- The outermost cover of an exoskeleton's left knee. It hides the metal arm that drives the shank, and turns with it.
- Datum: knee axis; y up the leg, z outward.
- The arm's outer face is at z 97. It is round at the knee, 83 mm across, and runs down to y −139, 62 mm wide.
- Fixing points on the arm: outer faces at z 87, at 37 mm to the front and rear, y −96 and −122. M3 screws come through from the wearer's side.
- A ring of screw heads round the axis reaches a radius of 34 mm and z 100.
- The thigh's parts stand still while the cover turns over them. Their shell's face is at z 82. A half ring that stops the arm reaches a radius of 55.5 mm and z 87, and the screw heads on it reach z 91.
- A round cap with a 73.7 mm spigot closes the middle; cables lie under it.
- The shank's inner cover meets this one at z 83 and ends at about y −149.
- Keep within z 110, as the machine has to pass doorways. It gets knocked there.
- 60 a year.

Width is scarce at the knee, so the cover follows the arm closely. Its face is at z 100.5 and its wall 2.5 mm thick, which leaves 1 mm over the arm. The screw heads at z 100 would hit that wall, so a 74 mm window clears them and takes the cap's spigot as well.

From a round top over the knee it tapers to about 90 mm wide at y −150, just past the arm and the inner cover. The sides are crowned and lean in toward the face, so the cover glances off a door frame.

No screw shows outside. Four 9 mm bosses stand on the arm's fixing points at z 87, each bored 4 mm for a heat-set M3 insert, and the screws pull the cover on from behind.

I have it sintered in nylon, standing up, and painted. Nylon takes knocks, and 60 a year don't justify a mould.

CAD program (CadQuery, mm):

```python
"""Knee cover left."""

import math
import cadquery as cq

WALL = 2.5
EAR_OUT = 87
ARM_EARS = [(x, y) for x in (-37, 37) for y in (-96, -122)]
CAP_SEAT = 74
LID_IN = 83
LID_OUT = 100.5
KNEE_COVER = [(-66, 61, 60, 5), (-48, -146, 7, 4), (43, -152, 7, 5), (68, 61, 60, 5)]


def polar(r, angle):
    return r * math.cos(math.radians(angle)), r * math.sin(math.radians(angle))


def outline(corners, z=0):
    """A wire through corners (x, y, radius); a radius shrinks where its sides are too short for it."""
    points, count = [cq.Vector(c[0], c[1], z) for c in corners], len(corners)
    sides = [points[(k + 1) % count] - points[k] for k in range(count)]
    turns = [sides[k - 1].getAngle(sides[k]) for k in range(count)]
    wanted = [c[2] * math.tan(turn / 2) for c, turn in zip(corners, turns)]
    room = [min(1, 0.98 * sides[k].Length / (wanted[k] + wanted[(k + 1) % count])) for k in range(count)]
    arcs = []
    for k, point in enumerate(points):
        reach, before, after = wanted[k] * min(room[k - 1], room[k]), sides[k - 1].normalized(), sides[k].normalized()
        middle = point + (after - before).normalized() * (reach * math.tan(turns[k] / 4))
        arcs.append((point - before * reach, middle, point + after * reach))
    edges = []
    for k, arc in enumerate(arcs):
        edges.append(cq.Edge.makeThreePointArc(*arc))
        edges.append(cq.Edge.makeLine(arc[2], arcs[(k + 1) % count][0]))
    return cq.Wire.assembleEdges(edges)


def inset(corners, by):
    """The corners of an anticlockwise outline whose sides are moved inward, each by its own amount."""
    count, moved = len(corners), []
    points = [cq.Vector(c[0], c[1], 0) for c in corners]
    ways = [(points[(k + 1) % count] - points[k]).normalized() for k in range(count)]
    for k, (x, y, r, _) in enumerate(corners):
        turn = ways[k - 1].cross(ways[k]).z
        mean = (by[k - 1] + by[k]) / 2
        shift = ways[k] * (by[k - 1] / turn) - ways[k - 1] * (by[k] / turn)
        moved.append((x + shift.x, y + shift.y, r - mean * (r > 40)))
    return moved


def pillow(corners, rim, face, wall=0, fullness=2.6):
    """A crowned solid from its outline at z = rim to a smaller flat face. With wall: the room inside it, open at the rim."""
    rim, face, rings = rim - bool(wall), face - wall, []
    last_across, last_up = (v ** (2 / fullness) for v in polar(1, 82))
    for angle in (0, 10, 24, 40, 56, 70, 82):
        across, up = (v ** (2 / fullness) for v in polar(1, angle))
        leans = [wall + c[3] * (1 - across) / (1 - last_across) for c in corners]
        rings.append(outline(inset(corners, leans), rim + (face - rim) * up / last_up))
    return cq.Workplane(obj=cq.Solid.makeLoft(rings))


def discs(spots, d, start, end):
    """Round columns at the spots, between two heights."""
    return cq.Workplane("XY", origin=(0, 0, start)).pushPoints(spots).circle(d / 2).extrude(end - start)


CENTRE = [(0, 0)]

right = (
    pillow(KNEE_COVER, LID_IN, LID_OUT)
    .cut(pillow(KNEE_COVER, LID_IN, LID_OUT, WALL))
    .cut(discs(CENTRE, CAP_SEAT, LID_IN, LID_OUT + 1))
    # Bosses under an outer shell's face, bored for M3 heat-set inserts.
    .union(discs(ARM_EARS, 9, EAR_OUT, LID_OUT - 1.5))
    .cut(discs(ARM_EARS, 4, EAR_OUT, EAR_OUT + 6.5))
)

result = right.mirror("YZ")
```
